This part closes the underside of the left wing of a 2.85 kg delivery drone that cruises at 16.5 m/s and hovers nose up, in rain. Measure x outboard from the aircraft's centre line, y aft, and depth from the flat seam with the upper skin. The leading edge runs from (247, -88) to (680, 195) and on to a clipped tip at (701, 251); the greatest depth falls from 12 to 4.7 along the main panel. The inboard 7 mm lie on the root rib.

A motor boom and its wires need a free passage from x 261 to 294, back to y -57, hidden by a nacelle. A flush servo cover, 47.4 x 44.4 with 3.7 corners, is centred 113 along and 62 ahead of the hinge line, which starts at (251, 133) and sweeps 19.2 degrees. Air loads reach about 0.2 kPa. We need 100 a year at low tooling cost.

A hundred a year with little tooling money points to vacuum-formed ASA, trimmed on a router. The skin is deepest about a third of the way back and opens fully at the flat seam, so it lifts off a one-piece form without undercuts.

It is 0.45 thick. The shape comes from the form, while ribs and spars inside carry the bending; the thin sheet is the weak point, as it can ripple in hot sun. The tip is closed by the sheet itself.

Eight openings are routed. A notch with 4 mm corners lets the boom and wires through at the leading edge, where the nacelle hides it. The servo window is 48 x 45, which leaves 0.3 round the cover. The other six are 5 mm drains. With the nose up, the wing's water collects inboard of each rib, against the rear spar. A single drain near the outer end would empty only its own bay: the last rib has no holes, and the other ribs' holes end 25 or more ahead of that spar, so every rib holds water back. Five drains therefore sit one inboard of each rib beyond the root: 14, 62, 153, 270 and 382 along the hinge line, and 14 ahead of it. The sixth is the tip's. Water there runs past the spar's end into the aft corner, some 30 below a drain beside the last rib, so this one sits 416 along the hinge line and 3 behind it.

The part in CadQuery (millimetres):

```python
"""Port lower skin, underside up: depth runs along +z, and outboard is -x."""

import math
import cadquery as cq

SPAN = 1402
SKIN = 0.45
HEEL = 0.7  # height of a trailing edge as trimmed
THINNING = {7: 0.7, 8: 0.5, 9: 0.7}  # the skin's share of its thickness at the corners of that edge
ROOT = 247  # seam between body and wing
DRAIN_D = 5
WING_DRAINS = [(14, -14), (62, -14), (153, -14), (270, -14), (382, -14), (416, 3)]  # along and behind the hinge line: inboard of each rib beyond the root, and in the tip's aft corner
SPAR_SWEEP = 29  # spar, ribs, tip crease and elevon ends are square to one another
HINGE_AT = (251, 133)
HINGE_SWEEP = 19.2
WING = [
    (ROOT + 0.2, -88, 0, 218.6, 4.2, 4.4, (66, 80, 12, 0.5, 0.35)),
    (679.5, 195, SPAR_SWEEP, 82.5, 2.4, 2.4, (26, 32, 4.7, 0.5, 0.35)),
    (681.2, 196.1, SPAR_SWEEP, 103, 2.4, 22.9, (26, 32, 4.6, 0.5, 0.35)),
    (SPAN / 2, 251, SPAR_SWEEP, 7, 1.2, 1.5, (2.5, 3.5, 1.5, 0.5, 0.35)),
]
PIVOT = (280, -183)
NOTCH, NOTCH_R = [(-19, 85), (14, 85), (14, 126), (-19, 126)], 4
WINDOW = (48, 45)
WINDOW_AT = (113, -62)
WINDOW_R = 4


def heading(angle):
    return cq.Vector(math.cos(math.radians(angle)), math.sin(math.radians(angle)), 0)


def poles(station):
    """The ten control points of one side of an aerofoil: nose curve, crest, tail curve, bevel and the trimmed edge."""
    x, y, skew, chord, edge, bevel, (knee, back, high, rise, run) = station
    rest = chord - bevel - back
    outline = [(0, 0), (0, rise * high), (run * knee, high), (knee, high), (back, high), (back + 0.35 * rest, high),
               (back + 0.65 * rest, (high + edge) / 2), (chord - bevel, edge), (chord, min(edge / 2, HEEL)), (chord, 0)]
    return [cq.Vector(x, y, z) + heading(90 + skew) * along for along, z in outline]


def inset(rows, wall):
    """The rows moved in, each in its own plane, so that the surface through them lies a wall further in."""
    moved = []
    for k, row in enumerate(rows):
        across, new = (row[-1] - row[0]).cross(cq.Vector(0, 0, 1)).normalized(), []
        for i, p in enumerate(row):
            sides = [(b - a).cross(across).normalized() for a, b in ((row[max(i - 1, 0)], p), (p, row[min(i + 1, 9)])) if a != b]
            inward = sum(sides, cq.Vector(0, 0, 0)).normalized()
            steps = [rows[j][i] - p for j in (k - 1, k + 1) if 0 <= j < len(rows)]
            slant = sum(min(math.hypot(1, s.dot(inward) / s.dot(across)), 2) for s in steps) / len(steps)
            new.append(p + inward * (wall * slant / inward.dot(sides[0]) * THINNING.get(i, 1)))
        moved.append(new)
    return moved


def toward(row, other, distance):
    """The row carried along the surface toward another, into a plane that far from its own."""
    across = (row[-1] - row[0]).cross(cq.Vector(0, 0, 1)).normalized()
    return [p + (q - p) * (distance / abs((q - p).dot(across))) for p, q in zip(row, other)]


def section(p, skirt):
    """The closed outline through a row of control points."""
    flare = (p[-1] - p[0]).normalized() * (0.15 * skirt)
    if skirt:
        chord = p[-1] - p[0]
        flare = cq.Vector(chord.x, chord.y, 0).normalized() * (0.15 * skirt)
    foot = [cq.Vector(q.x, q.y, -skirt) for q in (p[-1] + flare, p[0] - flare)] if skirt else []
    corners = [*p[7:], *foot, p[0]]
    return cq.Wire.assembleEdges([
        cq.Edge.makeBezier(p[:4]),
        cq.Edge.makeLine(p[3], p[4]),
        cq.Edge.makeBezier(p[4:8]),
        *[cq.Edge.makeLine(a, b) for a, b in zip(corners, corners[1:])],
    ])


def half_body(stations, wall=0, skirt=0, past=(0, 0)):
    """One side of a body, crest up, on the chord plane; a skirt carries it on below that, with draft. past lengthens its ends."""
    rows = [poles(s) for s in stations]
    rows = inset(rows, wall) if wall else rows
    rows[0], rows[-1] = toward(rows[0], rows[1], -past[0]), toward(rows[-1], rows[-2], -past[1])
    return cq.Workplane(obj=cq.Solid.makeLoft([section(row, skirt) for row in rows], True))


HINGE = cq.Plane((*HINGE_AT, 0), heading(HINGE_SWEEP), (0, 0, 1))  # x along the port hinge line

# The notch for boom and looms, inside the nacelle; also the servo window and the drains
notch = (
    cq.Workplane("XY", origin=(*PIVOT, 0))
    .polyline(NOTCH).close()
    .extrude(30, both=True)
    .edges("|Z").fillet(NOTCH_R)
)
window = (
    cq.Workplane(HINGE)
    .center(*WINDOW_AT)
    .rect(*WINDOW)
    .extrude(30, both=True)
    .edges("|Z").fillet(WINDOW_R)
)
drains = cq.Workplane(HINGE).pushPoints(WING_DRAINS).circle(DRAIN_D / 2).extrude(30, both=True)

# A wing skin that runs out along +x, crest up
skin = (
    half_body(WING)
    .cut(half_body(WING, SKIN, skirt=3, past=(2, -SKIN)))
    .cut(notch)
    .cut(window)
    .cut(drains)
)

result = skin.mirror("YZ")
```
